The top beam of a portal hoist is a mild steel tube, 80 wide × 100 high with 2 mm walls. It sits on two columns, each held by two M10 screws put in from inside the beam. The 2 mm floor is too thin to clamp on, so it needs reinforcing there.

From the column's axis, with x across the beam and y along it toward the middle:
- Screws at x = −25 and 16, y = 0, with 20 mm washers.
- A cable passes at x = −5 in a grommet whose collar is 14 mm in diameter.
- The beam's end plug reaches in to y = −18.
- The column is 60 mm wide along y.

A patient swinging sideways racks the frame with about 65 N m at each joint. Access is through the beam's end. We need 80 yearly.

The thin floor needs a thick local seat, so I weld a flat plate inside the beam: S235 to match the tube, laser cut with all its holes.

Thickness comes from the racking moment. Across the line of holes only 70 − 11 − 11 − 18 = 30 mm of width is left. If the plate took all 65 N m there, 10 mm gives 130 MPa. A 6 mm plate would reach 360 MPa, beyond this steel's yield.

The plate is 70 mm wide in a 76 mm bore, leaving 3 mm each side for the weld. Toward the beam's end it stops at y = −17, 1 mm short of the plug. Inward it runs to 60, so the load enters the floor over a longer weld. The screws have 11 mm holes, and an 18 mm hole clears the cable's grommet. The 4 mm corner radii help it slide in.

The part in CadQuery (millimetres):

```python
"""Beam plate."""

import cadquery as cq

PORTS = (-25, 16)
WIRE_WAY = -5
BACKING_W = 70
BEAM_PLATE_T = 10
CLEAR = {3: 3.4, 4: 4.5, 5: 5.5, 6: 6.6, 8: 9, 10: 11}


def column_ways(body, way=18):
    return (
        body.faces(">Z")
        .workplane(origin=(0, 0, 0))
        .pushPoints([(x, 0) for x in PORTS])
        .hole(CLEAR[10])
        .pushPoints([(WIRE_WAY, 0)])
        .hole(way)
    )


def make_beam_plate():
    plate = (
        cq.Workplane("XY")
        .moveTo(0, (60 - 17) / 2)
        .rect(BACKING_W, 60 + 17)
        .extrude(BEAM_PLATE_T)
        .edges("|Z")
        .fillet(4)
    )
    return column_ways(plate)


result = make_beam_plate()
```
